- Carries torque from a robot joint's turning steel ring into the next link's socket; cables pass through the middle.
- Datum: the ring's face, z = 0. The part lies below it; the fixed housing starts at z = +1 mm.
- Eight M14 screws come through the ring on a 60 mm circle, the first 22.5° from the key, and reach 20 mm past the face.
- A cable tube, 40 mm across, enters 8 mm; below it a 32 mm passage stays free.
- Socket: 118 mm H8 bore, rim face at z = -10, floor at -22.5. Its slot takes a 4 mm pin at z = -13, 2.5 mm proud.
- A clamp ring draws part and socket together with 135 kN. Its groove is 8 mm wide at 142 mm diameter, centred on the rim face, and widens inward at 15°; the ring's bore is 132.2 mm.
- Peak torque 1,534 N m; bending 900 N m.
- 400 a year.

Everything here is round about one axis, so I turn it from 7075-T6 bar and add the threads and pin hole afterwards.

The spigot is 117.96 mm across and ends at z = -22, so the joint seats on the rim face and not on the socket's floor. Above it stands a 142 mm lip, 4 mm thick at its edge, with a 15° back to match the clamp. At its root it is 5.5 mm thick: 135,000 / (2π × 65.5 × 5.5) = 60 MPa in shear. The 131 mm waist clears the clamp's bore.

The M14 threads run right through, so the screws get 20 mm of engagement. At 50 kN each and a friction of 0.15 they hold 8 × 50 × 0.15 × 30 = 1,800 N m, above the peak.

The tube's seat is only 8 mm deep, because it leaves 3 mm of wall beside the threads; below it the bore narrows to 32 mm and the wall grows to 7 mm. The pin's hole is 5.5 mm deep and 0.02 mm under size, for a press fit.

The model, in build123d:

```python
"""Large output flange."""

import math
from types import SimpleNamespace
from build123d import *

PLAY = 0.02  # off the radius of a spigot; the pilots that centre a gear set have only the play of their limits
LEAD_IN = 0.8
SEAM = 1  # running gap at the output face
FLANK = 15
CAP_WALL = 2.5
TUBE_SEAT = 8
KEY_D, KEY_L, KEY_PROUD, KEY_AT = 4, 8, 2.5, 3  # the pin that clocks a spigot in its socket
ROTOR_BEARING_W, SHIELD_T, CARRIER_T = 7, 10, 6
READER_Z = (11, 16)
HUB_WALL = 6
BOARD_T = 1.6
BOARD_GAP = 3
POST_H = 20
ARM_BOARD = SimpleNamespace(name="Arm", radius=72, offset=7, flat=54, notch=(62, 32), posts=54, anchor=(-52, -44), pad=(70, 22), pad_at=(-12, -38),
                            plus=(46, -12), minus=(46, -26), onward=(46, 17), motor=((-26, -58), (-12, -58), (2, -58)))


def module(**sizes):
    """A joint size, with the levels of its stack worked out."""
    s = SimpleNamespace(**sizes)
    s.bearing_z = SEAM + s.bearing_w
    s.can_z = s.bearing_z + s.cup_l
    s.spline_z = s.can_z - s.spline_w
    s.ball_z = s.can_z + 2.5  # the rotor's front bearing takes the wave generator's thrust both ways, between the can's lip and a snap ring
    s.snap_z = s.ball_z + ROTOR_BEARING_W
    s.stator_z = s.can_z + 13
    s.shield_z = s.stator_z + s.stator_l + 5
    s.brake_z = s.shield_z + SHIELD_T
    s.ring_z = s.brake_z + s.brake_h
    s.carrier_z = s.ring_z + READER_Z[1]
    s.board_z = s.carrier_z + CARRIER_T + BOARD_GAP
    s.post_z = s.board_z + BOARD_T
    s.well_z = s.post_z + POST_H + CAP_WALL
    s.case_bore = s.cup + 2.5
    s.throat = s.spigot - 3.5
    s.joint_z = -s.band / 2
    s.lip_root = s.lip_t + (s.lip - s.waist) * math.tan(math.radians(FLANK))
    s.brake_circle = (s.stator + s.can) / 2
    s.lane = (s.can + s.barrel - s.wall - s.bulge) / 2  # where the harness runs down to the port
    s.ball_seat = s.rotor_bearing - 0.008  # the rotor's front bearing is shrunk in
    s.hub = s.shaft - 1
    s.tube_seat = s.tube - 0.6
    s.ring_collar = s.tube_seat + HUB_WALL
    s.head_r = math.ceil(s.ring_collar + 6)
    s.lug_z = s.carrier_z - s.leg[1]
    s.lead_row = [-(k + 0.5) * (s.lead + 0.5) for k in (2, 1, 0)]
    s.lead_z = s.shield_z - 6 - s.lead / 2
    return s


LARGE = module(
    name="Large", barrel=104, bulge=12, wall=5.5, neck=90, step=40, port_z=102, port_x=124, top=258, cap=58, drop=53, crown=17, blend=10,
    port_bore=76.5, spigot=59, socket=22, band=20, waist=65.5, lip=71, lip_t=4, clamp_screw=(8, 30), clamp_seat=(79.5, 11),
    bearing=82, bearing_w=31, race=62, static_kn=60, pilot=20, tube=18, tube_bore=16,
    gear=50, ratio=160, cup=63.5, cup_l=64, boss_t=8, spline=85, spline_w=22, bolt=(8, 90), bolt_circle=75,
    output=(14, 60), output_circle=30, can=67.5, can_flange=10, stator=60, stator_bore=38, stator_l=52, watts=2000,
    shaft=25, shaft_bore=19.5, rotor_seat=28, rotor_bearing=32.5, ball="6810", brake=10, brake_watts=18, brake_h=24, brake_screw=(4, 45),
    tail=(20, 25, 6), tail_ball="6708", leg=(20, 76), leg_screw=(6, 90), board=ARM_BOARD, lead=5.5, tight=0.03, v_ring=(4, 6), core=5.5, rated=1000, peak=1534,
    grams=dict(outer=2000, inner=1950, spline=1500, cup=600, cam=1100, stator=2100, rotor=650, brake=1500, disc=200, ball=26, tail=12))
OUTPUT_SCREWS = 8
DOWN = (Align.CENTER, Align.CENTER, Align.MAX)
X = Vector(1, 0, 0)
Z = Vector(0, 0, 1)


def sin(angle):
    return math.sin(math.radians(angle))


def cos(angle):
    return math.cos(math.radians(angle))


def broken(*corners):
    """The points of a closed outline; a corner (a, b, c) is chamfered by c."""
    points = []
    for k, corner in enumerate(corners):
        here = Vector(*corner[:2])
        if len(corner) == 2:
            points.append(here)
        else:
            points += [here + (Vector(*corners[n % len(corners)][:2]) - here).normalized() * corner[2] for n in (k - 1, k + 1)]
    return points


def section(*corners):
    """Half the section of a round piece, from (radius, z) corners."""
    with BuildSketch(Plane.XZ) as half:
        with BuildLine():
            Polyline(broken(*corners), close=True)
        make_face()
    return half.sketch


def drill(d, depth):
    Cylinder(d / 2, depth, align=DOWN, mode=Mode.SUBTRACT)


def facing(point, way):
    """A place at point whose z looks that way."""
    return Plane(origin=point, z_dir=way).location


def circle_of(radius, count, z=0, start=None, down=False):
    """Places on a bolt circle, half a pitch off the x axis unless start says otherwise."""
    angles = [(180 / count if start is None else start) + 360 * k / count for k in range(count)]
    return [facing((radius * cos(a), radius * sin(a), z), -Z if down else Z) for a in angles]


def spigot_corners(s):
    """A spigot and its lip, from its tip to the foot of its waist at z = 0."""
    z, fit = s.joint_z, s.spigot - PLAY
    return [(fit - LEAD_IN, -s.socket), (fit, LEAD_IN - s.socket), (fit, z), (s.lip, z), (s.lip, z + s.lip_t), (s.waist, z + s.lip_root), (s.waist, 0)]


def key_place(s):
    return facing((s.spigot, 0, s.joint_z - KEY_AT), X)


def output_places(s, z):
    return circle_of(s.output_circle, OUTPUT_SCREWS, z)


def flange_hub(s):
    """Corners of an output flange's seat for the cable tube, from the face inward and down."""
    return [(s.pilot + PLAY, 0, 0.5), (s.pilot + PLAY, -TUBE_SEAT), (s.tube_bore, -TUBE_SEAT)]


def output_flange_section(s):
    return section(*spigot_corners(s)[:-1], (s.waist, 0, 0.3), *flange_hub(s), (s.tube_bore, -s.socket, 1))


s = LARGE

with BuildPart() as output:
    revolve(output_flange_section(s), Axis.Z)
    with Locations(*output_places(s, 0)):
        drill(s.output[0], s.socket)
    with Locations(key_place(s)):
        drill(KEY_D - 0.02, KEY_L - KEY_PROUD)
        drill(KEY_D - 0.2, KEY_L - KEY_PROUD + 0.5)

result = output.part
```
